The long hand of a dial indicator rides on this toothed arbor, which turns once per millimetre of spindle travel and 5.3 turns per stroke. Heights are from the front face of the rear jewel: both jewels are 0.7 mm thick with 0.8 mm bores, and the front one begins at 4.5 mm. A 51-tooth wheel (module 0.3, 20°, 15.3 mm across) drives it from 8.45 mm away, and it drives a 40-tooth wheel 7.1 mm away, both between 2.2 and 2.96 mm; a hairspring strand passes 1.34 mm from the axis between 1.4 and 1.7 mm. The hand's hub, with a 0.75 mm bore, sits from 7.0 to 8.2 mm and must pull off for service. The ratio to the driving wheel is 8.5, the shop's finest hob is module 0.3, tooth loads are near 0.02 N, it runs dry, and 10,000 are made a year.

A ratio of 8.5 from 51 teeth leaves six leaves. At 20° that few would be undercut, so the profile is shifted by 0.65 module, just past the 0.649 limit. The shift also lifts the root to 1.44 mm, above the 1.4 mm shank, so the hob runs out freely. The contact ratio is a modest 1.15 with the driving wheel.

The arbor is turned from stainless 420, hobbed, hardened and ground, because fine pivots running dry must resist wear. The pivots are 0.78 mm in the 0.8 mm jewels, with 0.05 mm of end shake at each end.

The leaves are 1 mm long and overlap the 0.76 mm wheels on both sides. They start 0.36 mm in front of the hairspring, where only the slimmer shank passes the strand.

Beyond the front pivot the shaft drops to 0.76 mm. It passes through the jewel and grips the hub by 0.01 mm.

CAD program (OpenSCAD, mm):

```openscad
/*
Centre pinion.

The solid's z = 0 is the tip of the rear pivot, 0.7 mm behind the front face of the rear jewel.
BRIDGE_Z, WHEEL_Z, LONG_Z and the levels worked out from them are heights from the rear of the indicator's back,
where that jewel face lies at 9.9 mm.
*/

$fn = 96;

LEAD = 0.07;  // lead-in of pivots, spigots and press seats
LEAD_L = 0.15;
BACK_T = 1.5;
CASE_H = 12.1;
PLATE_T = 1.8;
BRIDGE_Z = 9.2;
JEWEL_T = 0.7;
JEWEL_SUNK = 0.3;
PIVOT_D = 0.78;
PIVOT_L = 0.75;
SHAKE = 0.05;
MODULE = 0.3;
PRESSURE = 20;
CENTRE_GEAR = [6, 0.65, 2.65];  // six leaves with a contact ratio of 1.15, where a finer hob would give ten or twelve
WHEEL_T = 0.76;
WHEEL_Z = 12.1;
SHANK_D = 1.4;
BOSS_L = 0.1;
PINION_FACE = 1;
BLADE_T = 0.2;
HUB_T = 0.6;
HAND_FIT_D = 0.76;
LONG_Z = 17.3;

PLATE_Z = BACK_T + CASE_H;
DIAL_Z = PLATE_Z + PLATE_T;
FRONT_JEWEL_Z = DIAL_Z - JEWEL_SUNK - JEWEL_T;
WHEEL_TOP = WHEEL_Z + WHEEL_T;

foot = BRIDGE_Z + JEWEL_T + SHAKE;
start = foot - PIVOT_L;
tip = LONG_Z + BLADE_T + HUB_T - SHAKE;

function polar(r, angle) = r * [cos(angle), sin(angle)];

// Shank with its pivots and the seat of the hand, with a lead-in at each free end.
module shaft() {
    rotate_extrude()
        polygon([
            [0, start],
            [PIVOT_D / 2 - LEAD, start],
            [PIVOT_D / 2, start + LEAD_L],
            [PIVOT_D / 2, foot],
            [SHANK_D / 2, foot],
            [SHANK_D / 2, FRONT_JEWEL_Z - SHAKE],
            [PIVOT_D / 2, FRONT_JEWEL_Z - SHAKE],
            [PIVOT_D / 2, FRONT_JEWEL_Z + PIVOT_L],
            [HAND_FIT_D / 2, FRONT_JEWEL_Z + PIVOT_L],
            [HAND_FIT_D / 2, tip - LEAD_L],
            [HAND_FIT_D / 2 - LEAD, tip],
            [0, tip],
        ]);
}

// Involute teeth, radial under the base circle; a tooth lies on +x.
module toothed(gear, steps = 20) {
    teeth = gear[0];
    shift = gear[1];
    d = gear[2];
    radian = 180 / PI;
    base = MODULE * teeth / 2 * cos(PRESSURE);
    root = MODULE * (teeth / 2 + shift - 1.25);
    at_base = (90 + 2 * shift * tan(PRESSURE) * radian) / teeth + tan(PRESSURE) * radian - PRESSURE;
    low = tan(acos(base / max(base, root + MODULE / 4)));
    high = tan(acos(base / (d / 2)));
    flank = [
        for (k = [0 : steps])
            let (roll = low + (high - low) * k / steps)
                [base * sqrt(1 + roll * roll), at_base - roll * radian + atan(roll)]
    ];
    wide = flank[0][1];

    polygon([
        for (k = [0 : teeth - 1])
            let (a = 360 * k / teeth)
                each [
                    for (i = [0 : steps]) polar(flank[i][0], a - flank[i][1]),
                    for (i = [steps : -1 : 0]) polar(flank[i][0], a + flank[i][1]),
                    polar(root, a + wide),
                    polar(root, a + 360 / teeth - wide),
                ]
    ]);
}

translate([0, 0, -start])
    union() {
        shaft();
        translate([0, 0, WHEEL_TOP + BOSS_L - PINION_FACE])
            linear_extrude(PINION_FACE)
                toothed(CENTRE_GEAR);
    }
```
